Oil is poured by hand into a pump's tank through this neck, which stands on a 3 mm steel lid. Heights are from the lid's top, positions from the neck's axis.

1. The lid has a 46 mm hole and four M3 threads on a 52 mm square.
2. A screw cap closes the neck: thread 60 mm x 3 mm pitch, with its lower edge 7 mm and its inner ceiling 18 mm above the lid when shut. It is tightened by hand to about 1 N m.
3. A lift-out strainer basket hangs in the neck. Its body is 44 mm across, its rim 52 mm across and 1.8 mm thick, and the rim's underside sits at 6 mm.
4. With the cap shut, air must enter as up to 0.6 L/min of oil leaves.
5. Neighbouring screws limit it to a 76 mm square.
6. Mineral oil, coolant splashes, 5 to 40 °C. 3,000 needed yearly.

PA6 stands oil and is tough enough for a hand-tightened thread, and moulding forms thread, shelf and vent in one shot. Two splits shape the outside.

The flange is 66 mm square and 6 mm high, cored from below to a 2.5 mm top and 2 mm sides, with a boss round each screw. Its holes are countersunk to 9 mm so that the heads lie about 1 mm below its top, clear of the cap. This is done after moulding, because the splits sweep across the flange.

Above it stands the 60 mm threaded ring, up to 18 mm, where the cap's ceiling stops. The ring is bored to 53 mm and the flange to 45 mm. The step between them is the shelf for the basket's 52 mm rim.

For air, a groove 2.5 mm wide runs down through the thread and meets a notch 1 mm deep across the ring's top. The cap ends 1 mm above the flange, so air enters there, climbs the groove and crosses the rim.

The model, in CadQuery:

```python
"""Filler neck."""

from math import radians, tan
import cadquery as cq

WALL = 2.5
NECK_W = 66
NECK_FLANGE = 6
NECK_H = 18
NECK_BORE = 45
NECK_PITCH = 52
NECK_HOLE = 4
NECK_SINK = 9
CAP_THREAD = 60


def lean(height, angle):
    return abs(height) * tan(radians(angle))


def block(w, r, height, taper):
    profile = cq.Sketch().rect(w, w).vertices().fillet(r)
    return cq.Workplane("XY").placeSketch(profile).extrude(height, taper=taper)


def boss(d, z0, z1, taper=0):
    return (
        cq.Workplane("XZ")
        .polyline([(0, z0), (d / 2, z0), (d / 2 - lean(z1 - z0, taper), z1), (0, z1)])
        .close()
        .revolve(360, (0, 0, 0), (0, 1, 0))
    )


def neck_moulding():
    under = NECK_FLANGE - WALL
    # air vent under the cap
    vent = cq.Workplane("XY", origin=(0, CAP_THREAD / 2, NECK_H))
    vent_top = vent.rect(3, 10).extrude(-1, taper=1)
    vent_slot = vent.rect(2.5, 4.6).extrude(NECK_FLANGE - NECK_H, taper=1)
    pillars = (
        cq.Workplane("XY")
        .rarray(NECK_PITCH, NECK_PITCH, 2, 2)
        .eachpoint(boss(7.5, under, 0, 1).val())
    )
    return (
        block(NECK_W, 5, NECK_FLANGE, 1)
        .faces(">Z")
        .edges()
        .fillet(1)
        .cut(block(NECK_W - 4, 3, under, 1))
        .union(boss(NECK_BORE + 4, under, 0, 1))
        .union(boss(CAP_THREAD, NECK_FLANGE, NECK_H))
        .cut(boss(CAP_THREAD - 7, NECK_H, NECK_FLANGE, 1))
        .cut(boss(NECK_BORE, 0, NECK_FLANGE, 1))
        .cut(vent_top)
        .cut(vent_slot)
        .union(pillars)
    )


result = (
    neck_moulding()
    .copyWorkplane(cq.Workplane("XY", origin=(0, 0, NECK_FLANGE)))
    .rarray(NECK_PITCH, NECK_PITCH, 2, 2)
    .cskHole(NECK_HOLE, NECK_SINK, 90)
)
```
